- Fixed axle for a band saw's upper wheel; it tilts in its slide to track the band.
- Datum: axis of a 10 mm cross pin on which it tilts, by 3 degrees up or down.
- Slide: bore 27 mm, from 9 mm in front of the pin to 41 mm behind it. Nothing may stick out behind.
- An M8 tracking screw presses down on the axle 31 mm behind the pin.
- Wheel bearing: bore 20 mm, inner ring 29 mm outside and 20.6 mm wide, centred 37.7 mm in front of the pin. A 28 mm washer and an M8 screw, reaching 13 mm in, clamp it.
- Band pull: 1,600 N down at the bearing.
- Damp, with bone dust.
- 200 a year.

The tilt shapes this axle. Its body is 25.7 mm, as one of 26 mm would tilt only 2.8 degrees downward, 0.2 short of the brief. That leaves 0.65 mm a side in the bore. The band pulls the axle down by the 0.05 mm that its hole leaves round the pin, and the slant of the body takes another 0.03 mm. Over the 9 mm from the pin to the slide's front, the rest allows 3.6 degrees. Behind the pin the same body would soon touch, so from 9 mm back it steps down to a 22 mm tail, which has 2.5 mm a side.

The pull bends it most at the pin: 1,600 x 37.7 = 60 N·m. With the 10.1 mm cross hole taken out, about 1,500 mm³ of section modulus is left, so 40 MPa. Cold-drawn 304 carries that easily and does not rust.

The front is turned to 19.98 mm for the bearing, against a 25.7 mm shoulder. The seat is 0.3 mm shorter than the bearing, so the washer clamps the ring and not the axle's end. The end has an M8 thread 20 mm deep. All diameters are turned; the pin's hole is drilled in a jig.

CAD program (FreeCAD, mm):

```python
"""Upper axle. z = 0 is the tail's rear end and z points forward to the wheel; the cross pin's axis is at z = 39."""

import FreeCAD as App
import Part
from FreeCAD import Vector

PITCH = {4: 0.7, 5: 0.8, 6: 1, 8: 1.25, 10: 1.5, 12: 1.75, 16: 1.5}  # M16 with its fine pitch
WHEEL_X = -145
BEARING_3204 = (20, 29, 47, 20.6)
SEAT_END = 5
SEAT_START = SEAT_END - BEARING_3204[3]
SLIDE = (50, 90, 90)
SLIDE_X = -204
AXLE_D = 25.7  # room to tilt 3 degrees in the slide's 27 mm bore
AXLE_TAIL = (22, 30)
PIVOT_X = 16
AXLE_X = SLIDE_X - SLIDE[0] / 2 + 2
AXLE_SHOULDER = WHEEL_X + SEAT_START - AXLE_X
AXLE_L = AXLE_SHOULDER + BEARING_3204[3] - 0.3


def tap(body, d, depth, top):
    """A blind thread with the rest of its pilot hole."""
    thread = Part.makeCylinder(d / 2, depth, Vector(0, 0, top - depth))
    pilot_d, pilot_depth = round(d - PITCH[d] + 0.01, 1), depth + 3 * PITCH[d]
    pilot = Part.makeCylinder(pilot_d / 2, pilot_depth, Vector(0, 0, top - pilot_depth))
    return body.cut(thread).cut(pilot)


def turned(*profile):
    """The solid of revolution of (radius, z) corners."""
    points = [Vector(radius, 0, z) for radius, z in profile]
    face = Part.Face(Part.makePolygon(points + points[:1]))
    return face.revolve(Vector(0, 0, 0), Vector(0, 0, 1), 360)


r, seat, tail, step = AXLE_D / 2, BEARING_3204[0] / 2 - 0.01, AXLE_TAIL[0] / 2, AXLE_TAIL[1]
axle = turned((0, 0), (tail - 1, 0), (tail, 1), (tail, step - 2), (r, step), (r, AXLE_SHOULDER), (seat, AXLE_SHOULDER), (seat, AXLE_L - 0.5), (seat - 0.5, AXLE_L), (0, AXLE_L))
axle = tap(axle, 8, 20, AXLE_L)
pivot = Part.makeCylinder(10.1 / 2, 2 * AXLE_D, Vector(0, -AXLE_D, SLIDE_X + PIVOT_X - AXLE_X), Vector(0, 1, 0))

result = axle.cut(pivot)
Part.show(result)
```
